A foam wheel in a ball launcher slips onto its hub from one end. That end needs a retainer that also helps to drive the foam.

Datum: the hub's flat end face, 36 across.
- The foam ring has a 37.5 bore and is 90 across. Its side stands 0.5 proud of the datum. It is bonded to the hub, or it would grow off it at full speed, so the two are changed together.
- An M5 stud passes through the centre. A lock nut on a washer, 15 across and 1 thick, does the tightening.
- A fixed cover lies 4 beyond the datum, except round the nut.
- The wheel turns at up to 9,000 rpm, so the retainer must be round and light.
- Dealers take it off to change a worn wheel.
- 6,000 pieces a year.

Since the foam stands 0.5 proud, a plain flat disc is enough: the nut draws it down onto the hub, and on the way it squeezes the foam by that half millimetre. The hub, not the fitter's hand, sets the squeeze.

At 50 across, the disc overlaps the foam by about 6 mm all round. That holds the ring's inner part and leaves the tread free to give.

It is 2 thick, which keeps 2 mm between it and the fixed cover. The washer spreads the nut's force. A 5.2 hole centres it on the M5 stud closely enough for a part this light.

ABS moulds it in one simple tool, parted just under the flat face. The outer edge on the cover's side is rounded by 1.2.

CAD program (build123d, mm):

```python
"""Clamp disc."""

import functools
import math
from build123d import *

CLAMP_DISC_D = 50


def outline(*corners):
    """A flat outline through (u, v) or (u, v, corner radius)."""
    if sum(a[0] * b[1] - b[0] * a[1] for a, b in zip(corners, corners[1:] + corners[:1])) < 0:
        corners = corners[::-1]
    face = Face(Wire.make_polygon([c[:2] for c in corners]))
    for c in corners:
        if len(c) > 2:
            face = face.fillet_2d(c[2], [min(face.vertices(), key=lambda v: math.dist((v.X, v.Y), c[:2]))])
    return face


@functools.cache
def make_clamp_disc():
    with BuildPart() as disc:
        with BuildSketch(Plane.XZ):
            add(outline((2.6, 0), (CLAMP_DISC_D / 2, 0), (CLAMP_DISC_D / 2, -2, 1.2), (2.6, -2)))
        revolve(axis=Axis.Z)
    return disc.part


result = make_clamp_disc()
```
